- End piece of a hollow winding shaft. It rests in a chuck, takes the drive and lets air into the shaft.
- Datum: the shaft tube's end face; distances run outward.
- Tube: 74 mm outside, bored 62 mm for 33 mm inward, with three countersunk holes for M8 x 16 screws at −16 mm, 120° apart.
- Air hose inside: its nipple, 16 mm across with an O-ring, reaches from −32 to −18 mm. Air is at 6 bar.
- A fill valve, M10x1 and 18 mm long, must be reachable from the side. Cores of 76.2 mm bore slide over it.
- Chuck: an open-sided square pocket, 32 mm wide with 4.5 mm corner radii, from 20 to 39 mm.
- Load: 860 N and 28.8 N m, with peaks of 85.3 N m. The shaft is lifted in and out at each roll change.
- Needed: 160 a year.

Every roll change drops this square into a steel pocket, and it then drives through its flats. Hence 42CrMo4, turned, with the square milled and hard chrome on top.

- The square is 31.9 mm, 0.1 mm under the pocket. Its 5 mm corners clear the pocket's 4.5 mm ones, and a 3 mm chamfer leads it in. It ends 0.25 mm short of the pocket's back.
- It is solid, so torsion at the peak is only 85 300 / (0.208 × 31.9³) = 12.6 MPa. The pocket sets its size, not strength.
- A 61.95 mm plug, 32 mm long, fills the tube's bore. Three M8 threads share the peak torque: 85.3 / 0.031 / 3 = 917 N each.
- An 18 mm collar, flush with the tube at 74 mm, holds the valve in a port 24 mm deep, so cores pass over it.
- From there 6 mm drillings lead to a 16 mm socket for the nipple, chamfered so that the O-ring is not cut.

CAD program (build123d, mm):

```python
"""Air shaft journal."""

import math
from functools import cache
from build123d import *

RUN = 0.05  # play of a running fit, off the shaft
LEAD_IN = 0.8  # chamfer at the mouth of a seat


def row_of(count, pitch, middle=0):
    return [middle + (k - (count - 1) / 2) * pitch for k in range(count)]


def about(size, middle=0):
    return middle - size / 2, middle + size / 2


AIR_SHAFT_D = 74
AIR_SHAFT_HALF = 700
AIR_SHAFT_SEAT = 62  # its journals slide in
JOURNAL_SCREW_X = 684
JOURNAL_SCREW_ANGLES = row_of(3, 120)
JOURNAL_TAP = 18
BLADDER_HALF = 668
VALVE_X, VALVE_DEPTH, AIR_WAY = 709, 24, 6
NIPPLE = (16, 14)
NIPPLE_POINT = 2.7
SQUARE, POCKET_R, SQUARE_LEAD_IN, SQUARE_FLOAT = 32, 4.5, 3, 0.25
POCKET_X = 739
CUT = Mode.SUBTRACT


def face_plane(axis, span):
    return {"x": Plane.YZ.offset(min(span)), "y": Plane.XZ.offset(-max(span)), "z": Plane.XY.offset(min(span))}[axis]


def rounded(corners):
    """A sketch of a polygon; a third number rounds that corner."""
    ends = []
    for k, corner in enumerate(corners):
        here = Vector(*corner[:2])
        back, on = ((Vector(*corners[j % len(corners)][:2]) - here).normalized() for j in (k - 1, k + 1))
        radius, half = (corner[2] if len(corner) > 2 else 0), math.radians(back.get_angle(on)) / 2
        middle = here + (back + on).normalized() * (radius / math.sin(half) - radius) if radius else None
        ends.append((here + back * (radius / math.tan(half)), middle, here + on * (radius / math.tan(half))))
    return outlined(ends)


def outlined(ends):
    with BuildSketch() as flat:
        with BuildLine():
            for k, (first, middle, last) in enumerate(ends):
                if (first - ends[k - 1][2]).length > 1e-6:
                    Line(ends[k - 1][2], first)
                if middle is not None:
                    ThreePointArc(first, middle, last)
        make_face()
    return flat.sketch


def oblong(u, v, radius=0):
    return rounded([(u[0], v[0], radius), (u[1], v[0], radius), (u[1], v[1], radius), (u[0], v[1], radius)])


def prism(axis, sketch, span, mode=Mode.ADD):
    plane = face_plane(axis, span)
    extrude(plane * sketch, amount=abs(span[1] - span[0]), dir=plane.z_dir, mode=mode)


def rods(axis, places, d, span, mode=Mode.ADD):
    with Locations(*[face_plane(axis, span).location * Pos(*place) for place in places]):
        Cylinder(d / 2, abs(span[1] - span[0]), align=(Align.CENTER, Align.CENTER, Align.MIN), mode=mode)


def holes(axis, places, d, span):
    rods(axis, places, d, span, CUT)


def bore(d, span, axis="z"):
    rods(axis, [(0, 0)], d, span, CUT)


def led_bore(d, mouth, end):
    """A bore along z with a lead-in at its mouth."""
    turned([(0, mouth), (d + 2 * LEAD_IN, mouth), (d, mouth + math.copysign(LEAD_IN, end - mouth)), (d, end), (0, end)], CUT)


def turned(profile, mode=Mode.ADD):
    """A closed profile of (diameter, z), revolved about z."""
    with BuildSketch(Plane.XZ) as section:
        Polygon(*[(d / 2, z) for d, z in profile], align=None)
    revolve(section.sketch, Axis.Z, mode=mode)


def stepped(start, *steps, inside=0, lead=1):
    """A shaft along z from start, by steps (diameter, up to z), with both ends chamfered."""
    profile, z = [], start
    for d, end in steps:
        profile, z = [*profile, (d, z), (d, end)], end
    first, last = steps[0][0], steps[-1][0]
    turned([(inside, start), (first - 2 * lead, start), (first, start + lead), *profile[1:-1], (last, z - lead), (last - 2 * lead, z), (inside, z)])


def journal_screws(z, radius, turn=0):
    return [Rot(0, 0, turn + angle) * Pos(radius, 0, z) * Rot(0, 90, 0) for angle in JOURNAL_SCREW_ANGLES]


@cache
def make_air_shaft_journal():
    plug, valve, end = (x - AIR_SHAFT_HALF for x in (BLADDER_HALF, VALVE_X, POCKET_X - SQUARE_FLOAT))
    with BuildPart() as stub:
        stepped(plug, (AIR_SHAFT_SEAT - RUN, 0), (AIR_SHAFT_D, 2 * valve))
        prism("z", oblong(about(SQUARE - 0.1), about(SQUARE - 0.1), POCKET_R + 0.5), (2 * valve, end))
        chamfer(stub.edges().group_by(Axis.Z)[-1], SQUARE_LEAD_IN)
        floor = plug + NIPPLE[1] + 2
        led_bore(NIPPLE[0], plug, floor)
        turned([(0, floor), (NIPPLE[0] - 1, floor), (0, floor + NIPPLE_POINT)], CUT)
        bore(AIR_WAY, (plug, valve + 4))
        holes("x", [(0, valve)], AIR_WAY, (-AIR_SHAFT_D / 2, 0))
        holes("x", [(0, valve)], 10, (-AIR_SHAFT_D / 2, VALVE_DEPTH - AIR_SHAFT_D / 2))
        with Locations(*journal_screws(JOURNAL_SCREW_X - AIR_SHAFT_HALF, AIR_SHAFT_SEAT / 2)):
            bore(8, (2 - JOURNAL_TAP, 1))
    return stub.part


result = make_air_shaft_journal()
```
